In a scissor lift's lower frame, this crosspiece holds the fixed end of the lift screw. The screw pulls it toward the nut with up to 23 kN.

Datum: the screw's axis; y across, z up.
- Two 7205 bearings (52 outside, 15 wide each), fitted from the motor side and clamped by a ring that enters 2 mm.
- Motor side: coupling housing, four M6 on a 92 circle, 25° above and below the horizontal.
- Side beams: aluminium, inner faces at y = ±192, each with a notch 5 deep and 40.1 wide, up to z = 7. M8 screws at z = -30 and -6, in the middle of the notch's width, and a 5 mm dowel at z = -18, 12 nearer the nut.
- Nut side: M6 rubber buffers at y = ±70, z = 0.
- On top: M6 buffers at y = ±177.5, z = 7, 10 from the motor side's face.
- M12 x 1 limit switch at y = 110, z = -12.
- 50 a year.

This is a beam bent by 23 kN in its middle. Half the force at 194.5 mm, the middle of a notch, gives 2.24 kN m. Through the bearing seat, a height of 92 less 52 is left, 40 mm deep: 10,700 mm³ and about 210 MPa. Aluminium 6061 yields near 240 and bends three times as far, so I choose C45, good for about 300.

It is milled from 40 mm stock and the seat is bored. The seat is 32 deep: 30 for the bearings and 2 for the ring. The pull goes into a lip 8 mm thick with a 44 mm hole.

The ends are 394 mm apart and enter both notches. Each notch carries 11.5 kN. The pull runs only 7 mm below the ends' top edge, so it presses on the upper 21 mm of their 50: 105 mm², or 110 MPa on average and about 220 at the edge. The side beams' aluminium, with its 240, still bears that, so the M8 screws needn't take it in shear. The dowels set the height.

The outline tapers from 92 mm in the middle to 50 at the ends, where there is little bending. The switch's hole is opened to 16 mm for 25 mm, which leaves 15 of thread. Blackening slows rust.

CAD program (CadQuery, mm):

```python
"""Thrust beam. Holds the lift screw's fixed bearings; x = 0 is the face toward the motor, and the screw's axis lies at y = 0, z = 378."""

import math
import cadquery as cq

PITCH = {3: 0.5, 4: 0.7, 5: 0.8, 6: 1, 8: 1.25, 10: 1.5, 12: 1.75}  # ISO 261 coarse
TAP_DRILL = {3: 2.5, 4: 3.3, 5: 4.2, 6: 5, 8: 6.8, 10: 8.5, 12: 10.2}
BEARINGS = {"608": (8, 12.5, 22, 7), "6004": (20, 27, 42, 12), "6005": (25, 32, 47, 12), "7205": (25, 34, 52, 15)}
LEAD_IN = 0.5
DOWEL_PRESS = 0.03
PIVOT_Z = 378
OUTER_Y = 204.5
EYE_W = 25
SHOULDER_WASHER, WASHER_SEAT = (16.1, 29, 2.75), (29.4, 2.5)  # washers on the scissor's pivot pins: they help to set where its inner arms stand, and so the top buffers
WASHER_PROUD = SHOULDER_WASHER[2] - WASHER_SEAT[1]
BUSH_FLANGE = 1.5
END_PLAY = 0.2
INNER_FACE = OUTER_Y - EYE_W / 2 - BUSH_FLANGE - END_PLAY - WASHER_PROUD
INNER_Y = INNER_FACE - EYE_W / 2
HUMP_Z = 385
BEAM_IN = OUTER_Y - EYE_W / 2
THRUST_T = 40
THRUST_HALF_H = 46
THRUST_CROWN = 55
THRUST_END_Z = 335
THRUST_NOTCH = 5
THRUST_SCREW_Z, THRUST_SEAT, THRUST_LIP_D = (348, 372), 32, 44
PEG_D = 5
PEG_L = 20
THRUST_PEG = (12, 360)
BUFFER_D = 20
BUFFER_Y = 70
LIMIT_Y = 110
LIMIT_Z = 366
LIMIT_D = 12
LIMIT_RELIEF = (16, 25)
BELL_PCD = 92
BELL_ANGLES = (-25, 25, 155, 205)
SIDES = (-1, 1)


def bolt_circle(pcd, angles=(45, 135, 225, 315)):
    return [(pcd / 2 * math.cos(math.radians(a)), pcd / 2 * math.sin(math.radians(a))) for a in angles]


def tapped(body, face, points, d, deep):
    """Blind threads: the core is drilled three pitches deeper."""
    return (
        body.copyWorkplane(face)
        .pushPoints(points).hole(d, deep)
        .pushPoints(points).hole(TAP_DRILL[d], deep + 3 * PITCH[d])
    )


def both_sides(half):
    """The corners of one half, followed by their mirror images."""
    return [*half, *((-u, v) for u, v in reversed(half))]


end = BEAM_IN + THRUST_NOTCH

# Each workplane faces out of the beam
motor_side = cq.Workplane("ZY", origin=(0, 0, PIVOT_Z))  # local x is up, local y is the beam's y
nut_side = cq.Workplane("YZ", origin=(THRUST_T, 0, PIVOT_Z))
top = cq.Workplane("XY", origin=(0, 0, HUMP_Z))
left_end = cq.Workplane("XZ", origin=(THRUST_T / 2, -end, 0))
right_end = cq.Workplane("ZX", origin=(THRUST_T / 2, end, 0))

corners = both_sides([
    (THRUST_CROWN, PIVOT_Z - THRUST_HALF_H),
    (end - 30, THRUST_END_Z),
    (end, THRUST_END_Z),
    (end, HUMP_Z),
    (end - 40, HUMP_Z),
    (THRUST_CROWN, PIVOT_Z + THRUST_HALF_H),
])
profile = cq.Sketch().polygon([*corners, corners[0]]).vertices("not (<X or >X)").fillet(40)
beam = cq.Workplane("YZ").placeSketch(profile).extrude(THRUST_T)

# Bearing seat, with a lip behind it
beam = (
    beam.copyWorkplane(motor_side)
    .pushPoints([(0, 0)])
    .cboreHole(THRUST_LIP_D, BEARINGS["7205"][2], THRUST_SEAT)
    .faces("<X").edges("%CIRCLE").edges(cq.selectors.RadiusNthSelector(0))
    .chamfer(LEAD_IN)
)
beam = tapped(beam, motor_side, [(z, y) for y, z in bolt_circle(BELL_PCD, BELL_ANGLES)], 6, 12)

# Limit switch
beam = (
    beam.copyWorkplane(motor_side)
    .pushPoints([(LIMIT_Z - PIVOT_Z, LIMIT_Y)])
    .cboreHole(LIMIT_D, *LIMIT_RELIEF)
)

# Buffers
beam = tapped(beam, nut_side, [(s * BUFFER_Y, 0) for s in SIDES], 6, 12)
beam = tapped(beam, top, [(BUFFER_D / 2, s * INNER_Y) for s in SIDES], 6, 12)

# End screws and pegs
beam = tapped(beam, left_end, [(0, z) for z in THRUST_SCREW_Z], 8, 17)
beam = tapped(beam, right_end, [(z, 0) for z in THRUST_SCREW_Z], 8, 17)
beam = (
    beam.copyWorkplane(left_end)
    .pushPoints([THRUST_PEG])
    .hole(PEG_D - DOWEL_PRESS, PEG_L / 2)
    .copyWorkplane(right_end)
    .pushPoints([THRUST_PEG[::-1]])
    .hole(PEG_D - DOWEL_PRESS, PEG_L / 2)
    .faces("<Y or >Y").edges("%CIRCLE").edges(cq.selectors.RadiusNthSelector(0))
    .chamfer(LEAD_IN)
)

result = beam
```
